This part joins a robot arm's shoulder pitch drive to its roll drive. Datum: the point where the axes cross; pitch along x, roll along y, z up.

- Pitch output: face at x = −60, 44 mm across, 18 mm recess, six M4 on a 32 mm circle, dowel hole at y = 16.
- Its stop needs a 5 mm pin at radius 24.8, 35° from the dowel; the other arm needs it at −35°.
- Roll drive: 48 mm pilot, 70 mm shoulder at y = 29, six M3 on a 62 mm circle. Its output carries a 5 mm stop pin at radius 24.8, ending at y = 32 and swinging 136°, 68° to each side of +x.
- Room: fixed plate at x = −55; roll drive's barrel, radius 35; moving link at y = 36.
- A 4 mm harness with 11 mm plugs comes along the pitch axis and leaves toward −y.
- Peak torque: 50 N m on either axis.
- One design for both arms, turned over; 10 a year.

Two faces at right angles have to stay true under 50 N m, so I mill the bracket from one block of 7075-T6.

An 18 mm web fills the gap between the fixed plate and the roll drive, with 1 mm free on each side. A 44 mm boss with a short pilot seats on the pitch output. The M4 heads are sunk into the web, clear of the barrel.

A 6 mm ring, from y = 29 to 35, holds the roll drive round its pilot and stays 1 mm off the link. Pitch torque twists this plate beside the web, where it is 54 mm wide: 3 × 50,000 / (54 × 6²) = 77 MPa. The strong alloy leaves margin for hits on the stops. An arc track in the ring ends the roll pin's swing.

The web has two stop-pin holes, at +35° and −35°, so the same piece fits either arm. A 14 mm bore passes the plugs one after another, and a 6 mm slot leads the harness out to the front.

CAD program (build123d, mm):

```python
"""Shoulder bracket."""

import math
from collections import namedtuple
from build123d import *

J1_FACE = -60
J2_FACE = 32
ARM_RANGES = ((-60, 170), (0, 130), (-90, 90), (0, 125), (-30, 210), (-70, 70), (-35, 35))  # degrees; the first two are the shoulder's pitch and roll
STOP_MARGIN = 3  # the three shoulder axes and the forearm twist have hard stops this far beyond their ranges, the roll's where the hanging arm comes to the torso; the others are limited by their drives
Module = namedtuple("Module", "name od body bolt_circle flange output_circle pilot pitch_d stack stop_r screw")
LARGE = Module("Large", 70, 28, 62, 44, 32, 48, 50.8, 14, 24.8, 35)
MODULE_SCREWS = 6
RING_SEAT = 3
RING_T = 6
OUTPUT_PILOT = 18
DOWEL_D = 3
DOWEL_L = 8
STOP_D, TRACK_W, TRACK_FLOOR = 5, 5.4, -0.5
OUTPUT_GRIP, OUTPUT_PILOT_L, MODULE_SCREW_SEAT = 9.5, 2, -0.2
HUB_BORE = 14  # passes the harness's plugs, 11 wide at most, one after the other
WEB_IN = -36
WEB_OUT = -54
LEG_HALF = 22
HARNESS_SLOT = 6
HARNESS_X = -46
GROMMET_ROOM = 18
CLEARANCE = {2: 2.4, 2.5: 2.9, 3: 3.4, 4: 4.5, 5: 5.5, 6: 6.6, 8: 9}
COUNTERBORE = {2: 4.4, 2.5: 5, 3: 6, 4: 7.5, 5: 9.5}
FIT = 0.03
LEAD_IN = 0.4
PRESS = 0.02
X, Y, Z = Vector(1, 0, 0), Vector(0, 1, 0), Vector(0, 0, 1)
STANDING = (Align.CENTER, Align.CENTER, Align.MIN)
CUT = Mode.SUBTRACT


def circle_of(d, count, first=0, z=0):
    """Places on a bolt circle about Z."""
    turns = [math.radians(first + k * 360 / count) for k in range(count)]
    return [(d / 2 * math.cos(t), d / 2 * math.sin(t), z) for t in turns]


def frame(origin, z_dir, x_dir=None):
    return Location(Plane(origin=origin, z_dir=z_dir, x_dir=x_dir))


def rods(places, way, d, length, mode=Mode.ADD, at=Location()):
    with Locations(*[at * frame(p, way) for p in places]):
        Cylinder(d / 2, length, align=STANDING, mode=mode)


def holes(places, way, d, depth, at=Location()):
    rods(places, way, d, depth, CUT, at)


def counterbored(places, way, d, seat, depth, at=Location()):
    holes(places, way, COUNTERBORE[d], seat, at)
    holes(places, way, CLEARANCE[d], depth, at)


def spigot(place, way, d, length, at=Location()):
    """A pilot with a lead-in at its end."""
    rods([place], way, d - FIT, length - LEAD_IN, at=at)
    with Locations(at * frame(Vector(place) + way * (length - LEAD_IN), way)):
        Cone((d - FIT) / 2, (d - FIT) / 2 - LEAD_IN, LEAD_IN, align=STANDING)


def lead_in(place, way, d, at=Location()):
    with Locations(at * frame(place, way)):
        Cone(d / 2 + LEAD_IN, d / 2 - LEAD_IN, 2 * LEAD_IN, align=STANDING, mode=CUT)


def wrapped(*circles):
    """A sketch drawn taut round circles (u, v, radius) and corners (u, v), taken anticlockwise."""
    circles = [(Vector(c[0], c[1]), c[2] if len(c) == 3 else 0) for c in circles]
    normals = []
    for (a, ra), (b, rb) in zip(circles, circles[1:] + circles[:1]):
        normals.append((b - a).normalized().rotate(Axis.Z, -math.degrees(math.acos((ra - rb) / (b - a).length))))
    edges = []
    for k, (a, ra) in enumerate(circles):
        (b, rb), before, after = circles[(k + 1) % len(circles)], normals[k - 1], normals[k]
        if ra:
            edges.append(Edge.make_tangent_arc(a + before * ra, Z.cross(before), a + after * ra))
        edges.append(Edge.make_line(a + after * ra, b + after * rb))
    return Face(Wire(edges))


def prism(sketch, axis, span, mode=Mode.ADD, at=Location()):
    """Extrudes a sketch over a span along X (drawn in y, z), Y (in x, z) or Z (in x, y)."""
    low, high = sorted(span)
    plane = {"X": Plane.YZ.offset(low), "Y": Plane.XZ.offset(-high), "Z": Plane.XY.offset(low)}[axis]
    place = at * plane.location
    extrude(place * sketch, high - low, dir=Plane(place).z_dir, mode=mode)


def bolt_circle(m, z):
    return circle_of(m.bolt_circle, MODULE_SCREWS, 30, z)


def output_circle(m, z):
    return circle_of(m.output_circle, MODULE_SCREWS, 30, z)


def track_half(travel):
    return (travel[1] - travel[0]) / 2 + STOP_MARGIN


def module_seat(m, at, thick, travel):
    """A module's bore and screws in a ring, and the track of its stop pin, which ends at the hard stops."""
    top, half = thick - RING_SEAT, track_half(travel)
    holes([(0, 0, -RING_SEAT)], Z, m.pilot + FIT, thick, at)
    lead_in((0, 0, -RING_SEAT), Z, m.pilot + FIT, at)
    counterbored(bolt_circle(m, top), -Z, 3, top - MODULE_SCREW_SEAT, thick, at)
    with BuildSketch() as track:
        SlotArc(CenterArc((0, 0), m.stop_r, -half, 2 * half, mode=Mode.PRIVATE), TRACK_W)
    prism(track.sketch, "Z", (TRACK_FLOOR, top), CUT, at)


def output_hub(m, at, face):
    """The boss and pilot with which a link sits on a module's output."""
    rods([(0, 0, 0)], Z, m.flange, face, at=at)
    spigot((0, 0, 0), -Z, OUTPUT_PILOT, OUTPUT_PILOT_L, at)


def output_holes(m, at, top):
    counterbored(output_circle(m, top), -Z, 4, top - OUTPUT_GRIP, top, at)
    holes([(0, 0, -OUTPUT_PILOT_L)], Z, HUB_BORE, top + OUTPUT_PILOT_L, at)
    holes([(m.output_circle / 2, 0, 0)], Z, DOWEL_D - PRESS, DOWEL_L / 2, at)


J1_OUTPUT = frame((J1_FACE, 0, 0), X, Y)
J2_SEAT = frame((0, J2_FACE, 0), Y, X)
J1_STOP = 90 - sum(ARM_RANGES[0]) / 2  # the stop pin's angle from the dowel; there is a hole for each arm
HARNESS_FLOOR = HARNESS_X - HARNESS_SLOT / 2 - 1


def stop_place(m, angle, z):
    return m.stop_r * math.cos(math.radians(angle)), m.stop_r * math.sin(math.radians(angle)), z


back = J2_FACE + RING_T - RING_SEAT
with BuildPart() as bracket:
    prism(wrapped((0, 0, LEG_HALF), (back, -LEG_HALF), (back, LEG_HALF)), "X", (WEB_OUT, WEB_IN))
    prism(wrapped((0, 0, LARGE.od / 2 + 0.3), (WEB_OUT, LEG_HALF), (WEB_OUT, -LEG_HALF)), "Y", (back - RING_T, back))
    output_hub(LARGE, J1_OUTPUT, WEB_OUT - J1_FACE)
    output_holes(LARGE, J1_OUTPUT, WEB_IN - J1_FACE)
    holes([stop_place(LARGE, a, WEB_OUT - J1_FACE) for a in (J1_STOP, -J1_STOP)], Z, STOP_D - PRESS, WEB_IN - WEB_OUT, J1_OUTPUT)
    holes([(HARNESS_FLOOR, 0, 0)], X, GROMMET_ROOM, WEB_IN - HARNESS_FLOOR)
    module_seat(LARGE, J2_SEAT, RING_T, ARM_RANGES[1])
    prism(wrapped((HARNESS_X, 0, HARNESS_SLOT / 2), (WEB_IN + 1, -HARNESS_SLOT / 2), (WEB_IN + 1, HARNESS_SLOT / 2)), "Y", (-LEG_HALF - 1, 0), CUT)  # the harness leaves to the front

result = bracket.part
```
